A robot's welding torch hangs beside its tool flange, and this piece holds it there. Take the flange's centre as zero, z outward and x toward the torch. A clamp, 54 mm along x and 40 across, ends at z 122 and has two M6 threads at x -18, 9 mm to each side of the middle. The torch's axis passes through x 131, z 200 and leans 4° inward toward its tip. Its flat side, 24 mm from that axis, faces the flange's axis and has two M6 threads, 88 mm behind that point and 10 mm ahead of it. The torch weighs 1.5 kg. Its tip, about 450 mm from the flange, may be knocked sideways with 200 N and must not lose its aim. Spatter is normal. 2,000 a year.

Aim matters more than strength, so the bracket is one rigid block of 6061-T6, milled from the solid and 34 mm wide. A single piece has no joint of its own that could slip after a knock.

Its foot is 48 mm tall and stands on the clamp. The two screw heads are sunk 20 mm, which lets M6 × 40 screws reach 12 mm into the threads below. From the foot an arm crosses to a pad 118 mm long and 10 mm thick, cut at the torch's 4° lean. The two torch screws are 98 mm apart, which holds the angle well.

Pockets 4 mm deep on both flanks lighten the arm and leave it 26 mm thick and about 43 mm high. A 200 N knock at the tip twists it with some 60 N m, or about 9 MPa.

One spare M6 thread sits on a flank. The piece is tumbled and anodised.

The part in build123d (millimetres):

```python
"""Torch bracket."""

from collections import namedtuple
from math import acos, atan2, copysign, cos, dist, radians, sin, tan, tau
from build123d import *
from build123d import draft as taper

PITCH = {3: 0.5, 4: 0.7, 5: 0.8, 6: 1, 8: 1.25, 10: 1.5, 12: 1.75, 16: 2}  # ISO 261
CLEAR = {3: 3.4, 4: 4.5, 5: 5.5, 6: 6.6, 8: 9, 10: 11, 16: 18}  # ISO 273, medium; M16 is 0.5 wider
DRILL_POINT = 140
CLAMP_X = 100
CLAMP_T = 22
TORCH_OFFSET = 131
TORCH_X = 200
TORCH_LEAN = 4
TORCH_BODY = 48


def grid(xs, ys):
    return [(x, y) for x in xs for y in ys]


def corners(*points):
    """The outline of a polygon whose corners (x, y, radius) are rounded."""
    out = []
    for a, b, c in zip(points[-1:] + points[:-1], points, points[1:] + points[:1]):
        u, v = Vector(a[0] - b[0], a[1] - b[1]).normalized(), Vector(c[0] - b[0], c[1] - b[1]).normalized()
        r, turn = b[2] if len(b) > 2 else 0, v.cross(u).Z
        centre = Vector(b[0], b[1]) + (u + v) * (r / abs(turn))
        out.append((centre.X, centre.Y, copysign(r, turn)))
    return out


def oblong(x0, x1, y0, y1, r=0):
    return corners((x0, y0, r), (x1, y0, r), (x1, y1, r), (x0, y1, r))


def tangents(outline):
    """For each circle of an outline: where its arc starts, its middle, where it ends, its radius and its angle."""
    normals = [atan2(b[1] - a[1], b[0] - a[0]) - acos((a[2] - b[2]) / dist(a[:2], b[:2])) for a, b in zip(outline, outline[1:] + outline[:1])]
    arcs = []
    for (x, y, r), first, last in zip(outline, normals[-1:] + normals[:-1], normals):
        turn = (last - first) % tau if r > 0 else -((first - last) % tau)
        arcs.append((*[(x + r * cos(first + turn * t), y + r * sin(first + turn * t)) for t in (0, 0.5, 1)], r, turn))
    return arcs


def sketch(outline, plane=Plane.XY, z=0):
    with BuildSketch(plane.offset(z)) as drawn:
        if len(outline) == 1:
            with Locations(outline[0][:2]):
                Circle(outline[0][2])
        else:
            arcs = tangents(outline)
            with BuildLine():
                for (start, middle, end, r, _), following in zip(arcs, arcs[1:] + arcs[:1]):
                    if r:
                        ThreePointArc(start, middle, end)
                    Line(end, following[0])
            make_face()
    return drawn.sketch


def pad(outline, z0, z1, plane=Plane.XY, draft=0, edge=0):
    """The outline extruded from z0 to z1, where it is smaller by its draft and has a rounded edge."""
    way = plane.z_dir * copysign(1, z1 - z0)
    with BuildPart() as p:
        extrude(sketch(outline, plane, z0), abs(z1 - z0), dir=way)
        if draft:
            taper([f for f in p.faces() if abs(f.normal_at().dot(way)) < 0.5], Plane(plane.offset(z0).origin, z_dir=way), draft)
        if edge:
            fillet(p.faces().sort_by(Axis((0, 0, 0), way))[-1].edges(), edge)
    return p.part


def chamfered(profile):
    """The points (radius, z) of a turned profile that is given as (diameter, z, chamfer)."""
    points, out = [Vector(p[0] / 2, p[1]) for p in profile], []
    for k, (p, here) in enumerate(zip(profile, points)):
        near = (points[k - 1], points[(k + 1) % len(points)])
        out += [here + (q - here).normalized() * p[2] for q in near] if len(p) > 2 and p[2] else [here]
    return [(q.X, q.Y) for q in out]


def turned(profile, plane=Plane.XY):
    with BuildPart() as p:
        with BuildSketch(Plane(plane.origin, plane.x_dir, -plane.y_dir)):
            Polygon(*chamfered(profile), align=None)
        revolve(axis=Axis(plane.origin, plane.z_dir))
    return p.part


def ring(bore, outside, z0, z1, edge=0):
    return [(bore, z0, edge * bool(bore)), (outside, z0, edge), (outside, z1, edge), (bore, z1, edge * bool(bore))]


Feature = namedtuple("Feature", "kind name where size depth top more")


def pocket(name, outline, depth, top=0, tool=0):
    return Feature("pocket", name, outline, tool, depth, top, None)


def drilled(name, d, depth, points, top=0):
    return Feature("drill", name, points, d, depth, top, None)


def sunk(name, d, depth, points, top=0):
    return Feature("sink", name, points, d, depth, top, None)


def tapped(name, m, depth, points, top=0):
    return Feature("tap", name, points, m, depth, top, (round(m - PITCH[m] + 0.01, 1), depth + 2 * PITCH[m]))


def cutters(plane, f):
    """What one feature takes away."""
    if f.kind in ("face", "pocket"):
        return [pad(f.where, -f.top - f.depth, -f.top, plane)]
    d, z = f.size, -f.depth
    point = lambda across: across / 2 * tan(radians(90 - DRILL_POINT / 2))
    if f.kind == "seat" and f.more[1]:
        profile = [(0, z), (d, z), (d, -f.more[1]), (d + 2 * f.more[1], 0), (0, 0)]
    elif f.kind in ("tap", "ream"):
        core, deep = f.more
        profile = [(0, -deep - point(core)), (core, -deep), (core, z), (d, z), (d, 0), (0, 0)]
    elif f.kind == "groove":
        profile = ring(f.more, d, z, 0)
    elif f.kind == "cone":
        profile = [(0, z), (d, 0), (0, 0)]
    else:
        profile = [(0, z - point(d) * (f.kind == "drill")), (d, z), (d, 0), (0, 0)]
    tool = turned(profile)
    return [tool.moved(plane.location * Pos(x, y, -f.top)) for x, y in f.where]


def machine(*sides):
    """Cuts the features of each side from the part that is being built."""
    for plane, features in sides:
        for f in features:
            add(cutters(plane, f), mode=Mode.SUBTRACT, clean=False)


def top(z, x=0, y=0):
    return Plane((x, y, z), (1, 0, 0), (0, 0, 1))


def right(y, x=0, z=0):
    return Plane((x, y, z), (1, 0, 0), (0, -1, 0))


def front(x, y=0, z=0):
    return Plane((x, y, z), (0, 1, 0), (1, 0, 0))


def behind(plane, by=0):
    """The same plane seen from its other side; points on it are flipped."""
    return Plane(plane.offset(by).origin, -plane.x_dir, -plane.z_dir)


def flipped(points):
    return [(-p[0], *p[1:]) for p in reversed(points)]


TORCH = Pos(TORCH_OFFSET, 0, TORCH_X) * Rot(0, -TORCH_LEAN, 0)
TORCH_SCREWS, BRACKET_SCREWS, BRACKET_HALF = (-88, 10), grid([-18], (-9, 9)), 17


def on_torch(x, z, r=0):
    p = (TORCH * Pos(x, 0, z)).position
    return p.X, p.Z, r


BRACKET = corners((-27, CLAMP_X + CLAMP_T, 2), (52, CLAMP_X + CLAMP_T, 2), (62, 128, 9), on_torch(-34, -70, 9), on_torch(-34, -98, 2), on_torch(-TORCH_BODY / 2, -98, 1), on_torch(-TORCH_BODY / 2, 20, 1), on_torch(-34, 20, 2),
                  on_torch(-34, -12, 9), (58, 170, 9), (-27, 170, 2))
BRACKET_SIDE = top(170), [sunk("screw heads", 11, 20, BRACKET_SCREWS), drilled("screw holes", CLEAR[6], 50, BRACKET_SCREWS)]
WAIST = oblong(56, 94, 108, 206, 8.5)
BRACKET_FLANKS = (right(-BRACKET_HALF), [pocket("waist", WAIST, 4)]), (behind(right(BRACKET_HALF)), [pocket("waist", flipped(WAIST), 4), tapped("equipment thread", 6, 10, flipped([(30, 163)]))])
TORCH_SIDE = Plane(TORCH * front(-TORCH_BODY / 2).location), [drilled("torch holes", CLEAR[6], 11, grid([0], TORCH_SCREWS))]
outside = pad(BRACKET, -BRACKET_HALF, BRACKET_HALF, right(0))
rooms = []
sides = [*BRACKET_FLANKS, BRACKET_SIDE, TORCH_SIDE]

with BuildPart() as p:
    add(outside)
    for room in rooms:
        add(room, mode=Mode.SUBTRACT)
    machine(*sides)

result = p.part
```
